In a wrist orthosis, one small pin joins a lever, a control link and the two strands of an elastic cord. From the pin's middle, the lever fills −2.65 to +0.35 mm and has a 3 mm hole that must hold the pin fast; the link, free to turn on a 3 mm hole, fills 0.65 to 2.65 mm. Outside them, a cord spool 4.6 mm wide with a 3.1 mm bore is centred 5.05 mm to each side and must not come off. All of this swings through a gap 20 mm wide. Each strand pulls with up to 41 N; when the wearer leans on the device the link pushes with 450 N and each strand pulls with 25 N. The yearly need is 30, for use near sweat.

The link's push acts 1.3 mm outside the lever's face, and the strand beyond it at 4.7 mm. If both bend the pin the same way, that makes 450 × 1.3 + 25 × 4.7 = 700 N mm, or about 280 MPa in a 2.95 mm pin. Hardened 420 stainless bears this with a wide margin, resists sweat and gives the link a hard surface to turn on.

The pin is turned, hardened and ground to two diameters. A 3 mm long seat of 3.03 mm presses into the lever; the rest, at 2.95 mm, lets link and spools turn.

Each end has a groove 2.3 mm in diameter for a standard E-clip, starting 7.55 mm from the middle, 0.2 mm outside each centred spool. With the gaps further in, the play is at least 0.3 mm on the lever's side and 0.6 mm on the link's side. With 1 mm of pin beyond each groove the length is 18.4 mm, and 0.8 mm stays free at each side of the gap. The ends are chamfered 0.3 mm.

CAD program (OpenSCAD, mm):

```openscad
// Crank pin.

$fn = 96;

END_PLAY = 0.3;
COUPLER_T = 3;
CONTROL_T = 2;
PIN_D = 2.95;
GROOVE_D = 2.3;
GROOVE_W = 0.65;
PIN_END = 1;
PIN_CHAMFER = 0.3;
PIN_SEAT = 3.03;  // pressed into the lever's 3 mm hole
COUPLER_GRIP = COUPLER_T + END_PLAY + CONTROL_T;
CLIP_PLAY = 0.2;
CONTROL_Y = COUPLER_GRIP / 2 - CONTROL_T;
HUB_SHOULDER = CONTROL_Y - END_PLAY;
SPOOL_W = 4.6;
SPOOL_PLAY = 0.1;
WRIST_CORD_Y = (COUPLER_GRIP + SPOOL_W) / 2 + SPOOL_PLAY;
CRANK_GRIP = 2 * WRIST_CORD_Y + SPOOL_W;

function groove_from(grip) = grip / 2 + CLIP_PLAY;

function pin_length(grip) = 2 * (groove_from(grip) + GROOVE_W + PIN_END);

// Half section of the chamfered pin, axis on x = 0
module shank_profile(length) {
    r = PIN_D / 2;
    h = length / 2;
    polygon([
        [0, -h],
        [r - PIN_CHAMFER, -h],
        [r, -h + PIN_CHAMFER],
        [r, h - PIN_CHAMFER],
        [r - PIN_CHAMFER, h],
        [0, h]
    ]);
}

module pin(grip, pressed) {
    rotate_extrude()
        difference() {
            union() {
                shank_profile(pin_length(grip));
                if (pressed)
                    translate([0, HUB_SHOULDER - COUPLER_T])
                        square([PIN_SEAT / 2, COUPLER_T]);
            }
            // Clip grooves
            for (side = [-1, 1])
                translate([GROOVE_D / 2, side * (groove_from(grip) + GROOVE_W / 2) - GROOVE_W / 2])
                    square([1, GROOVE_W]);
        }
}

pin(grip = CRANK_GRIP, pressed = true);
```
